Design the last piece of a robot arm: the face on which customers bolt their tools, to ISO 9409-1-31.5-4-M5. That means Ø40 outside, a Ø20 recess 4 deep, four M5 on 31.5 and a Ø5 dowel hole on the same circle.

Behind it sits a reducer's output face; take this as zero. The tool face is at +8. The reducer has a Ø12 central bore and M4 threads, 8 deep, at 0°, 90° and 180° on a 30 mm circle. At 270°, 15.75 mm from the axis, a Ø5 diamond pin stands 3 mm out of it; its head is Ø4.96 and bears only along the circle, so it clocks the flange but does not centre it. The tool's dowel hole lies there too.

Two electrical pieces are bonded in from the tool side. A slip ring, Ø8 with a Ø9.6 collar, rests at −3. A contact socket, 14 × 11 × 2.5 with 3 mm corner radii, must lie just under the recess's floor.

Loads: 7 kg, 16.2 N m of tilt, and up to 23 N m of twist in fast moves. Tools are changed often. 1,500 a year.

Threads that are used often, in a disc only 8 mm thick, ask for steel: C45, turned, then drilled, with the socket's pocket milled. The M5 threads go right through, for the full 8 mm.

Three M4 screws hold it to the reducer. At 4.3 kN each and a friction of 0.15 they carry 3 × 4,300 × 0.15 × 0.015 = 29 N m, over the 23 asked. Their heads are sunk 4.2 mm, so the tool face stays clear. Their counterbores are 7.4 mm, which leaves 1.3 mm of metal to the rim and to the recess.

One reamed hole runs through at 270°: the reducer's pin fills the first 3 mm, and the tool's dowel uses the rest.

A spigot, Ø12 less 0.04 mm, centres the flange and reaches back to −6. It is bored in steps, with a ledge at −3 for the slip ring's collar. Round the collar its wall is only 1 mm, so the spigot centres and carries nothing else. The socket's pocket is 2.7 mm deep, which sinks its contacts by 0.2 mm.

CAD program (CadQuery, mm):

```python
"""Tool flange."""

import cadquery as cq

FLANGE_REACH = 85
LEAD_IN = 0.5
PILOT_PLAY = 0.04  # comes off each spigot
CLEARANCE = 4.5
REDUCER_HOLLOW, REDUCER_CIRCLE = 12, 30
TOOL_D, TOOL_THICK, TOOL_RECESS, RECESS_DEPTH, TOOL_DOWEL = 40, 8, 20, 4, 5  # ISO 9409-1-31.5-4-M5
TOOL_SCREW, TOOL_COUNT, TOOL_CIRCLE = 5, 4, 31.5
SLIP_RING, SLIP_RING_COLLAR, SLIP_RING_SEAT, BOND = 8, 9.6, 74, 0.1  # it slides into the tool flange, with room for retaining compound
TOOL_SOCKET, TOOL_SOCKET_SUNK = (14, 11, 2.5), 0.2  # its pads lie under the floor of the recess


def spigot(d, play=PILOT_PLAY):
    """The radius that goes into a bore."""
    return (d - play) / 2


# z = 0 on the reducer's output face; ISO 9409-1-31.5-4-M5
pilot = spigot(REDUCER_HOLLOW)
floor, ledge = TOOL_THICK - RECESS_DEPTH, SLIP_RING_SEAT - FLANGE_REACH + TOOL_THICK
length, width, thick = TOOL_SOCKET

nose = (
    cq.Workplane("XY")
    .circle(pilot)
    .extrude(ledge - 3)
    .faces("<Z").edges().chamfer(LEAD_IN)
)

flange = (
    cq.Workplane("XY")
    .circle(TOOL_D / 2)
    .extrude(TOOL_THICK)
    .faces(">Z").edges().chamfer(LEAD_IN)
    .faces("<Z").edges().chamfer(0.3)
    .union(nose)
)

# recess, well and slip ring seat
flange = (
    flange
    .faces(">Z").workplane().hole(TOOL_RECESS, RECESS_DEPTH)
    .faces(">Z").edges(cq.selectors.RadiusNthSelector(0)).chamfer(0.3)
    .faces(">Z").workplane().hole(SLIP_RING_COLLAR + 0.4, TOOL_THICK - ledge)
    .faces(">Z").workplane().hole(SLIP_RING + BOND)
    .edges("%CIRCLE").edges(cq.selectors.RadiusNthSelector(0)).edges(">Z").chamfer(0.3)
)

# tool socket
socket = (
    cq.Workplane("XY", origin=(0, 0, floor))
    .rect(length + BOND, width + BOND)
    .extrude(-(thick + TOOL_SOCKET_SUNK))
    .edges("|Z").fillet(3 + BOND / 2)
)
flange = flange.cut(socket)

# At J6, the reducer behind this flange, one place stays free for the dowel.
r = REDUCER_CIRCLE / 2
result = (
    flange
    .faces(">Z").workplane()
    .pushPoints([(r, 0), (0, r), (-r, 0)])
    .cboreHole(CLEARANCE, 7.4, 4.2)
    .faces(">Z").workplane()
    .polarArray(TOOL_CIRCLE / 2, 180 / TOOL_COUNT, 360, TOOL_COUNT)
    .hole(TOOL_SCREW)
    .faces(">Z").workplane()
    .pushPoints([(0, -TOOL_CIRCLE / 2)])
    .hole(TOOL_DOWEL)
)
```
